The wheel hub of a field robot slides on a keyed shaft and must not come off. Design the piece that holds it there.

- Shaft: 25 mm, its end 0.5 mm inside the hub's outer face, with a central M8 thread 17 mm deep.
- Hub: flat outer face, 25 mm bore with a 0.5 mm chamfer. Its keyway reaches 15.8 mm from the axis and is open at this face.
- The wheel is centred on a 60 mm boss round this face, and must pass over the piece when it is changed.
- The tyre's outer side is 20 mm beyond the hub's face; nothing may stand out past it.
- A knock can pull the wheel outward with 600 N.
- Mud, water and plant stems that catch on edges.
- Ten a year.

Because the shaft ends 0.5 mm inside the hub, a plain disc with one central screw presses on the hub alone and clamps it along the shaft. The pull of 600 N is small beside the tension of an M8 screw.

The disc is 40 mm across. It covers the open keyway by 4 mm, and stays well inside the 60 mm boss, so the wheel comes off over it. Between the hub's chamfer and the rim it bears on some 670 mm², only 15 MPa at 10 kN. Bare metal faces let water creep into the keyway, so the disc is set in flange sealant, and so is the screw's head.

Stems would wind round a raised screw head, so the screw is countersunk. Its cone is 4.46 mm deep, and a 6 mm disc leaves 1.5 mm below it. An M8 x 20 screw then reaches 13.5 mm into the shaft. It goes in with thread lock, as a wheel that is driven and braked both ways could work it loose, and the hub would then follow. The outer edge has a 1.5 mm chamfer, so that stems don't catch on it. Turned from 304 bar, the disc needs no coating.

The model, in FreeCAD:

```python
"""Hub washer."""

import FreeCAD as App
import Part
from FreeCAD import Vector

M8_CLEAR = 9
WASHER_D, WASHER_T = 40, 6


def turn(profile):
    """Revolves a profile of (diameter, z) about Z."""
    points = [Vector(d / 2, 0, z) for d, z in profile]
    face = Part.Face(Part.makePolygon(points + points[:1]))
    return Part.makeSolid(face.revolve(Vector(0, 0, 0), Vector(0, 0, 1), 360))


HUB_WASHER = [
    (M8_CLEAR, 0),
    (WASHER_D - 2 * 0.3, 0),
    (WASHER_D, 0.3),
    (WASHER_D, WASHER_T - 1.5),
    (WASHER_D - 2 * 1.5, WASHER_T),
    (17.92, WASHER_T),
    (M8_CLEAR, WASHER_T - 4.46),
]

result = turn(HUB_WASHER)
Part.show(result)
```
